This piece carries a servo motor on its machine and holds the front bearing. Stations run from the mounting face, z = 0, positive into the motor.

- Machine: 130 mm square face, pilot 110 h7 standing 3 mm forward, four 9 mm holes on a 145 mm circle at 45°.
- Shaft seal: 45 mm outside, z -3 to 4.
- Bearing: 62 mm outside, z 6 to 22, entering from behind. A ring at z = 22, threaded M4 at four points on a 72 mm circle at 45°, is drawn against it by M4 × 25 screws from the front with 1 mm sealing washers.
- Motor frame: face at z = 15, bore 120.5 mm. Four M5 screws on a 137 mm circle, first at 30°, reach z = 7.5. A 4 mm pin at -30° stands 2.2 mm proud.
- Winding: reaches z = 19.5 between radii 40.8 and 56.4 mm.

Loads are 1,610 N radial at the bearing, up to 620 N axial and 21.6 N m. The frame joint must resist water jets at about 100 °C. We need 20,000 a year.

Bearing, seal, pilot and frame must share one axis, and 20,000 a year pays for a die. I die-cast the bracket in A380 and turn the locating faces from both sides.

The bearing seat is 15.8 mm deep, so the ring clamps the bearing 0.2 mm before it could touch the hub. Pressure there is only 1,610/(62 × 15.8) = 1.6 MPa. Two millimetres of metal part the seal's seat from the bearing's. Eight ribs tie the hub to the outer wall, and their crests slope down under the winding.

The flange is 12 mm thick, with pockets up to 8 mm deep so that its thick parts do not freeze last. An undercut at the pilot's root lets a sharp-edged machine bore seat flat. The rear spigot is 120.48 mm across and 6 mm long, with a groove for a 1.5 mm O-ring. The M5 threads run 8.8 mm deep, of which the screws use 7.5. The recess inside the pilot ends at z = 2, where the washers of the M4 screws sit.

The part in CadQuery (millimetres):

```python
"""Front bracket."""

import math
import cadquery as cq

SIDE = 130
FLANGE_T, FLANGE_CORNER_D, FLANGE_BLEND = 12, 165, 1
PILOT_D, PILOT_H, PILOT_RELIEF = 110, 3, (0.9, 0.25)  # the undercut lets a sharp-edged bore seat on the flange
MOUNT_PCD, MOUNT_HOLE_D = 145, 9
PILOT_R = (PILOT_D - 0.02) / 2
POCKET_DEPTH, POCKET_PIN_D, POCKET_PINS = 8, 4, [(60, 47), (47, 60)]
FLAT_POCKET_AT, FLAT_POCKET, FLAT_POCKET_DEPTH = 60, (19, 4), 5
FLANGE_POCKETS = [[(12, 58.5, 1.5), (32, 50, 30), (42, 42.5, 1.8), (42, 62, 2.5), (12, 62, 1.5)],
                  [(58.5, 12, 1.5), (62, 12, 1.5), (62, 29, 1.5), (51.5, 29, 1.5)],
                  [(51, 32, 1.5), (60, 43, 1.5), (43, 43, 1.5)]]
STOCK = 0.5  # on cast faces that are machined
DRAFT_IN = 3
ROOT_R = 0.6
LEAD_IN = 0.5
PITCH = {2: 0.4, 3: 0.5, 4: 0.7, 5: 0.8}
CLEARANCE = {2: 2.2, 3: 3.4, 4: 4.5, 5: 5.5}
FRAME_FRONT = 15
FLAT_W, RECESS_R, EDGE_R = 85, 13, 1
BOLT_PCD, BOLT_ANGLE = 137, 30
BOLT_TAP = 8.8
FRONT_BORE = 120.5
SPIGOT_L, SPIGOT_PLAY, SPIGOT_WALL = 6, 0.02, 3.5  # H7/js6
CORD_GROOVE_W = 2.15
CORD_GROOVE_DEPTH = 1.15
PIN_SEAT = (4.2, 2.6)
FRONT_BEARING, FRONT_BEARING_AT = (30, 62, 16, 40), 6
FRONT_BEARING_END = FRONT_BEARING_AT + FRONT_BEARING[2]
SEAL_D = 45
SEAL_W = 7
RETAINER_PCD = 72
RETAINER_NIP = 0.2
FRONT_WEB = 2
FRONT_RIBS = 8
RIB_T = 3


def circle_of(diameter, count, start=0):
    angles = [math.radians(start + 360 * k / count) for k in range(count)]
    return [(diameter / 2 * math.cos(a), diameter / 2 * math.sin(a)) for a in angles]


BOLTS = circle_of(BOLT_PCD, 4, BOLT_ANGLE)
FRAME_PIN = circle_of(BOLT_PCD, 4, -BOLT_ANGLE)[0]
MOUNT_HOLES = circle_of(MOUNT_PCD, 4, 45)
RETAINER_HOLES = circle_of(RETAINER_PCD, 4, 45)
FRONT_SPIGOT_R = (FRONT_BORE - SPIGOT_PLAY) / 2
FRONT_SPIGOT_END = FRAME_FRONT + SPIGOT_L
FRONT_CORD_AT = FRAME_FRONT + SPIGOT_L / 2
FRONT_HUB_END = FRONT_BEARING_END - RETAINER_NIP


def boss_contour(inner, radius, end, root, outer):
    """End face, lead-in, diameter and shoulder of a spigot."""
    way = math.copysign(LEAD_IN, root - end)
    return [(inner, end), (radius - LEAD_IN, end), (radius, end + way), (radius, root), (outer, root)]


def seat_contour(outer, radius, mouth, floor, inner):
    """Mouth, lead-in, bore and floor of a seat."""
    way = math.copysign(LEAD_IN, floor - mouth)
    return [(outer, mouth), (radius + LEAD_IN, mouth), (radius, mouth + way), (radius, floor), (inner, floor)]


FRONT_SPIGOT = boss_contour(55, FRONT_SPIGOT_R, FRONT_SPIGOT_END, FRAME_FRONT, 79)
FRONT_SEAT = seat_contour(42, FRONT_BEARING[1] / 2, FRONT_HUB_END, FRONT_BEARING_AT, 19.5)
FRONT_PILOT = [(49, -PILOT_H), (PILOT_R - LEAD_IN, -PILOT_H), (PILOT_R, LEAD_IN - PILOT_H), (PILOT_R, -PILOT_RELIEF[0]),
               (PILOT_R - PILOT_RELIEF[1], -PILOT_RELIEF[1]), (PILOT_R - PILOT_RELIEF[1], 0), (84, 0)]
SEAL_SEAT = seat_contour(28, SEAL_D / 2, -PILOT_H, SEAL_W - PILOT_H, 19.5)
FRONT_CORD_GROOVE = (FRONT_BORE / 2 - CORD_GROOVE_DEPTH, FRONT_CORD_AT - CORD_GROOVE_W / 2, FRONT_CORD_AT + CORD_GROOVE_W / 2)


def figure(points):
    """A closed figure through (x, y), or (x, y, radius) at a rounded corner."""
    corners = [p[:2] for p in points]
    sketch = cq.Sketch().polygon([*corners, corners[0]])
    for x, y, radius in (p for p in points if len(p) == 3):
        sketch = sketch.reset().vertices(cq.NearestToPointSelector((x, y, 0))).fillet(radius)
    return sketch.reset()


def revolved(points):
    """A half section (r, z), revolved about z."""
    return cq.Workplane("XZ").placeSketch(figure(points)).revolve(360, (0, 0, 0), (0, 1, 0))


def turned_off(contour, beyond):
    """The ring between a turned contour and the station beyond its face."""
    return revolved([*contour, (contour[-1][0], beyond), (contour[0][0], beyond)])


def groove_ring(groove):
    floor, first, second = groove
    return revolved([(floor, first), (floor + 5, first), (floor + 5, second), (floor, second)])


def placed(body, points, station):
    """Copies of a body at each (x, y) on a station."""
    return cq.Workplane(obj=cq.Compound.makeCompound(
        [s.moved(cq.Location((x, y, station))) for x, y in points for s in body.solids().vals()]))


def around(body, count):
    """Copies of a body, evenly turned about z."""
    return cq.Workplane(obj=cq.Compound.makeCompound(
        [s.rotate(cq.Vector(0, 0, 0), cq.Vector(0, 0, 1), 360 * k / count)
         for k in range(count) for s in body.solids().vals()]))


def body_outline(inset=0.0):
    """Four flats, with the corners recessed for the mounting bolts."""
    a, b = SIDE / 2 - inset, FLAT_W / 2 - inset
    recess = RECESS_R + inset
    return figure([(a, -b, EDGE_R), (a, b, EDGE_R), (b, b, recess),
                   (b, a, EDGE_R), (-b, a, EDGE_R), (-b, b, recess),
                   (-a, b, EDGE_R), (-a, -b, EDGE_R), (-b, -b, recess),
                   (-b, -a, EDGE_R), (b, -a, EDGE_R), (b, -b, recess)])


def clipped_square(side, corner_d, edge_r):
    """A square whose corners end on a circle."""
    return cq.Sketch().rect(side, side).circle(corner_d / 2, mode="i").vertices().fillet(edge_r).reset()


def tapped_hole(size, depth):
    """A blind thread from z = 0 down, with the tap's run-out and the drill's point."""
    core, end = (size - PITCH[size]) / 2, depth + 1.5 * PITCH[size]
    return revolved([(0, 0), (size / 2, 0), (size / 2, -depth), (core, -depth), (core, -end), (0, -end - 0.6 * core)])


def pin_seat():
    """The flat-bottomed hole, from z = 0 down, that a clocking pin slips into."""
    return cq.Workplane("XY").circle(PIN_SEAT[0] / 2).extrude(-PIN_SEAT[1])


def post(diameter, height, draft):
    """A drafted boss or core pin that stands on z = 0; a negative height hangs from there."""
    tip = diameter / 2 - abs(height) * math.tan(math.radians(draft))
    return revolved([(0, 0), (diameter / 2, 0), (tip, height), (0, height)])


def root_edge(casting, station):
    """The circle where a spigot stands on the face at a station."""
    level = casting.edges().filter(lambda e: abs(e.Center().z - station) < 0.01)
    return max(level.vals(), key=lambda e: e.Length())


def rib(inner, outer, root, inner_top, outer_top):
    """A drafted rib along x that stands on the station root; its crest may slope."""
    sections = []
    for radius, top in ((inner, inner_top), (outer, outer_top)):
        crest = RIB_T / 2 - abs(top - root) * math.tan(math.radians(DRAFT_IN))
        outline = [(-RIB_T / 2, root), (RIB_T / 2, root), (crest, top), (-crest, top)]
        sections.append(cq.Wire.makePolygon([cq.Vector(radius, y, z) for y, z in outline], close=True))
    return cq.Workplane(obj=cq.Solid.makeLoft(sections))


def flange_pockets():
    """The pockets that keep one quarter of the flange from freezing last."""
    pin = post(POCKET_PIN_D, POCKET_DEPTH + STOCK, DRAFT_IN).faces(">Z").edges().fillet(ROOT_R)
    pockets = (
        cq.Workplane("XY", origin=(FLAT_POCKET_AT, 0, -STOCK))
        .slot2D(*FLAT_POCKET, 90)
        .extrude(FLAT_POCKET_DEPTH + STOCK, taper=3.5)
        .faces(">Z").edges().fillet(ROOT_R)
        .union(placed(pin, POCKET_PINS, -STOCK))
    )
    for outline in FLANGE_POCKETS:
        pockets = pockets.union(
            cq.Workplane("XY", origin=(0, 0, -STOCK))
            .placeSketch(figure(outline))
            .extrude(POCKET_DEPTH + STOCK, taper=3.5)
            .faces(">Z").edges().fillet(ROOT_R)
        )
    return pockets


def front_casting():
    """Flange, pilot, bearing hub and spigot, parted at the flange face."""
    body = (
        cq.Workplane("XY", origin=(0, 0, FLANGE_T))
        .placeSketch(body_outline(0.4))
        .extrude(FRAME_FRONT + STOCK - FLANGE_T, taper=5)
    )
    envelope = (
        cq.Workplane("XY", origin=(0, 0, -STOCK))
        .placeSketch(clipped_square(SIDE, FLANGE_CORNER_D, 3))
        .extrude(FRAME_FRONT + 2 * STOCK, taper=1)
    )
    casting = (
        cq.Workplane("XY", origin=(0, 0, -STOCK))
        .circle(FLANGE_CORNER_D / 2)
        .extrude(FLANGE_T + STOCK)
        .union(body)
        .edges().filter(lambda e: abs(e.Center().z - FLANGE_T) < 0.01 and e.Length() < SIDE)
        .fillet(FLANGE_BLEND)
        .intersect(envelope)
        .union(post(PILOT_D + 2 * STOCK + 0.3, -PILOT_H, DRAFT_IN).translate((0, 0, -STOCK)))
        .union(post(FRONT_BORE + 2 * STOCK + 0.4, SPIGOT_L, 2).translate((0, 0, FRAME_FRONT + STOCK)))
    )
    roots = [root_edge(casting, station) for station in (-STOCK, FRAME_FRONT + STOCK)]
    casting = casting.newObject(roots).fillet(ROOT_R)
    casting = casting.union(post(71, FRONT_HUB_END + STOCK - FRONT_BEARING_AT, 2).translate((0, 0, FRONT_BEARING_AT)))

    # Room for the end turns, recess inside the pilot, and the cored bores
    spigot_in = FRONT_BORE / 2 - SPIGOT_WALL
    casting = (
        casting
        .cut(revolved([(35.4, FRONT_BEARING_AT, 1.5), (spigot_in - 0.5, FRONT_BEARING_AT, 2), (spigot_in + 0.5, 23), (34.5, 23)]))
        .cut(revolved([(26, -4), (51, -4), (50.4, FRONT_WEB, 1.5), (26.6, FRONT_WEB, 1.5)]))
        .cut(revolved([(0, -4), (22.1, -4), (21.6, 3.5, 0.8), (20.5, 3.5), (20.7, 6.5), (29.9, 6.5, 0.8), (30.6, 23), (0, 23)]))
    )

    ribs = around(rib(33, spigot_in + 1, FRONT_BEARING_AT - 1, 17, 13), FRONT_RIBS)
    walls = casting.val()

    def joins_rib(edge):
        """Whether an edge lies where a rib meets the walls or the floor."""
        middle = cq.Vertex.makeVertex(*edge.positionAt(0.5).toTuple())
        return ribs.val().distance(middle) < 0.01 and walls.distance(middle) < 0.01

    casting = casting.union(ribs).edges().filter(joins_rib).fillet(ROOT_R)
    retainer_boss = post(10.4, FRONT_HUB_END + STOCK - FRONT_BEARING_AT + 1, 2.5)
    casting = casting.union(placed(retainer_boss, RETAINER_HOLES, FRONT_BEARING_AT - 1))

    # Cores for the pockets and the holes
    return (
        casting
        .cut(around(flange_pockets(), 4))
        .cut(placed(post(MOUNT_HOLE_D - STOCK, -FLANGE_T - STOCK, DRAFT_IN), MOUNT_HOLES, FLANGE_T))
        .cut(placed(post(3.9, -BOLT_TAP, DRAFT_IN), BOLTS, FRAME_FRONT + STOCK))
        .cut(placed(post(4.2, -12, DRAFT_IN), RETAINER_HOLES, FRONT_HUB_END + STOCK))
    )


bracket = front_casting()
for contour, beyond in ((FRONT_SPIGOT, 25), (FRONT_SEAT, 25), (FRONT_PILOT, -5), (SEAL_SEAT, -5)):
    bracket = bracket.cut(turned_off(contour, beyond))
bracket = bracket.cut(groove_ring(FRONT_CORD_GROOVE))

mount_drill = cq.Workplane("XY", origin=(0, 0, -5)).pushPoints(MOUNT_HOLES).circle(MOUNT_HOLE_D / 2).extrude(30)
retainer_drill = cq.Workplane("XY", origin=(0, 0, -5)).pushPoints(RETAINER_HOLES).circle(CLEARANCE[4] / 2).extrude(30)
bracket = (
    bracket
    .cut(mount_drill)
    .cut(placed(tapped_hole(5, BOLT_TAP), BOLTS, FRAME_FRONT))
    .cut(retainer_drill)
    .cut(placed(pin_seat(), [FRAME_PIN], FRAME_FRONT))
)

result = bracket
```
